- Carries the outlets, switches and breakers of a portable 120 V generator, and is bonded to its earth stud.
- Places are x/z in mm: x from the middle, z above the ground.
- Front cap: recess 218.8 wide from z 161.6, narrowing above z 322 to 170.4 at z 352.4; corner radii 16.4, 40.4, 14.4. M5 threads at ±82/341 and ±89.5/177.
- Duplex outlet at −73.5/243.5: two faces 33.8×28.4, radius 10, 19.45 above and below; M3 screws 14 to each side.
- Locking outlet at −18.5/241.5: face Ø39.5; M3 screws at −15.5/18 and 15.5/−18 from its middle.
- Snap-in units for 1.2 mm sheet: meter 53×27 at −44/324.5; rocker 13×19 at 8/300; USB 21×23 at 36.5/220; Ø8 lamps at z 333, x 0, 16, 32, 52.
- Threaded necks: M10 77/323.5; M11 39.5/305, 77/305, 77/281; M12 35/255, 79.5/255; M28 79.5/218.5; earth stud M6 5.5/199.5.
- Plugs pushed in by hand; rain.
- 30,000 a year.

Steel suits a plate that has to be earthed and take the push of plugs. I use DC01 sheet of 1.21 mm, because the catches of meter, rocker, lamps and USB unit spring out behind that thickness.

The plate stays flat. One stroke of a compound die cuts its edge and all 26 holes, so their places relative to each other come from the tool. At 30,000 a year that pays for the die.

- **Edge.** It follows the recess with a gap of 0.4 mm all round.
- **Holes.** Snap-in units get their nominal cut-outs, so that the catches hold. Threaded necks have 0.3 to 0.6 mm of play and the outlets' faces 0.6 mm.
- **Narrowest web.** It lies between the locking outlet's 40.1 mm hole and its screw holes: 23.75 − 20.05 − 1.7 = 2.0 mm. That is more than the sheet's thickness, so the die can pierce both.
- **Finish.** Acrylic electrophoretic paint, 0.02 mm thick, keeps rain off the steel. It makes the plate 1.25 mm thick and the cut-outs 0.04 mm smaller, which is less than the sheet's own tolerance. Powder, at 0.06 to 0.1 mm a face, would make the plate 1.33 to 1.41 mm thick and keep the catches from springing out. The earth stud's seat is masked, since paint there would insulate the plate from earth.

CAD program (build123d, mm):

```python
"""Panel plate, seen from the front: x runs to the right, y is the height above the ground, and the front face lies at z = 0."""

import math
from build123d import *

CLEAR = {3: 3.4, 3.5: 3.9, 4: 4.5, 4.2: 4.6, 5: 5.5, 6: 6.6, 8: 9}  # clearance hole for each screw
SIDES = (1, -1)
WAYS = {"X": Vector(1, 0, 0), "Y": Vector(0, 1, 0), "Z": Vector(0, 0, 1)}
PLANES = {"X": Plane.YZ, "Y": Plane.XZ, "Z": Plane.XY}  # a sketch across X is drawn in (y, z), across Y in (x, z), across Z in (x, y)
PANEL_T = 1.21
PANEL_EDGE = [(109, 162, 16), (109, 322, 40), (85, 352, 14)]
PANEL_SCREWS = [(s * x, z) for x, z in ((82, 341), (89.5, 177)) for s in SIDES]
METER_AT = (-44, 324.5)
METER_CUTOUT = (53, 27)
LAMPS, LAMP_HOLE = [(x, 333) for x in (0, 16, 32, 52)], 8  # oil, overload, output, CO
RESET_AT, RESET_NECK = (77, 323.5), 10
BREAKERS, BREAKER_NECK = [(39.5, 305), (77, 305), (77, 281)], 11  # DC, 20 A, 30 A
ROCKER_AT = (8, 300)
ROCKER_CUTOUT = (13, 19)
PARALLELS, PARALLEL_NECK = [(35, 255), (79.5, 255)], 12
USB_AT, USB_CUTOUT = (36.5, 220), (21, 23)
DC_AT = (79.5, 218.5)
DC_NECK = 28
GROUND_AT = (5.5, 199.5)
DUPLEX_AT = (-73.5, 243.5)
DUPLEX_PITCH, DUPLEX_FACE, DUPLEX_SCREWS = 38.9, (33.8, 28.4), [(-14, 0), (14, 0)]  # NEMA 5-20R
LOCKING_AT = (-18.5, 241.5)
LOCKING_FACE, LOCKING_SCREWS = 39.5, [(-15.5, 18), (15.5, -18)]  # NEMA L5-30R


def outline(corners, r=0):
    """A sketch through corners (u, v) or (u, v, radius); r rounds those that name no radius."""
    spots, ends, edges = [Vector(c[0], c[1]) for c in corners], [], []
    for k, (here, corner) in enumerate(zip(spots, corners)):
        radius = corner[2] if len(corner) > 2 else r
        if radius <= 0:
            ends.append((here, None, here))
            continue
        back, on = (spots[k - 1] - here).normalized(), (spots[(k + 1) % len(spots)] - here).normalized()
        half = math.acos(back.dot(on)) / 2
        leg = radius / math.tan(half)
        ends.append((here + back * leg, here + (back + on).normalized() * (radius / math.sin(half) - radius), here + on * leg))
    for k, (start, middle, end) in enumerate(ends):
        if (start - ends[k - 1][2]).length > 1e-6:
            edges.append(Edge.make_line(ends[k - 1][2], start))
        if middle is not None:
            edges.append(Edge.make_three_point_arc(start, middle, end))
    return Face(Wire(edges))


def both(half):
    """The corners of a right half, from the bottom up, and their mirror image."""
    return [*half, *((-c[0], *c[1:]) for c in reversed(half) if c[0])]


def oblong(u0, v0, u1, v1, r=0):
    return outline([(u0, v0), (u1, v0), (u1, v1), (u0, v1)], r)


def tile(w, h, r=0, at=(0, 0)):
    return oblong(at[0] - w / 2, at[1] - h / 2, at[0] + w / 2, at[1] + h / 2, r)


def disc(d, at=(0, 0)):
    return Face(Wire.make_circle(d / 2, Plane(origin=(*at, 0))))


def discs(d, spots):
    return [disc(d, at) for at in spots]


def laid(sketch, axis, at):
    return Pos(WAYS[axis] * at) * (PLANES[axis] * sketch)


def prisms(sketches, axis, start, end, draft=0):
    """Sketches extruded along an axis; with draft they narrow from start to end."""
    way, out = WAYS[axis] * (end - start), []
    for sketch in sketches if isinstance(sketches, list) else [sketches]:
        solid = Solid.extrude(laid(sketch, axis, start), way)
        if draft:
            walls = [f for f in solid.faces() if abs(f.normal_at().dot(WAYS[axis])) < 0.5]
            solid = solid.draft(walls, Plane(WAYS[axis] * start, z_dir=way), draft)
        out.append(solid)
    return out


def pad(sketches, axis, start, end, draft=0):
    add(prisms(sketches, axis, start, end, draft))


def pocket(sketches, axis, start, end, draft=0):
    add(prisms(sketches, axis, start, end, draft), mode=Mode.SUBTRACT)


def duplex_faces(by=0):
    return [tile(DUPLEX_FACE[0] + by, DUPLEX_FACE[1] + by, 10, (0, s * DUPLEX_PITCH / 2)) for s in SIDES]


holes = [tile(*METER_CUTOUT, 0.6, METER_AT), tile(*ROCKER_CUTOUT, 0.6, ROCKER_AT), tile(*USB_CUTOUT, 3, USB_AT), disc(DC_NECK + 0.5, DC_AT), disc(RESET_NECK + 0.3, RESET_AT), disc(CLEAR[6], GROUND_AT)]
holes += discs(LAMP_HOLE, LAMPS) + discs(BREAKER_NECK + 0.3, BREAKERS) + discs(PARALLEL_NECK + 0.3, PARALLELS) + discs(CLEAR[5], PANEL_SCREWS)
holes += [Pos(*DUPLEX_AT) * hole for hole in duplex_faces(0.6) + discs(CLEAR[3], DUPLEX_SCREWS)]
holes += [Pos(*LOCKING_AT) * hole for hole in (disc(LOCKING_FACE + 0.6), *discs(CLEAR[3], LOCKING_SCREWS))]
with BuildPart() as p:
    pad(outline(both(PANEL_EDGE)), "Z", -PANEL_T, 0)
    pocket(holes, "Z", -PANEL_T, 0)

result = p.part
```
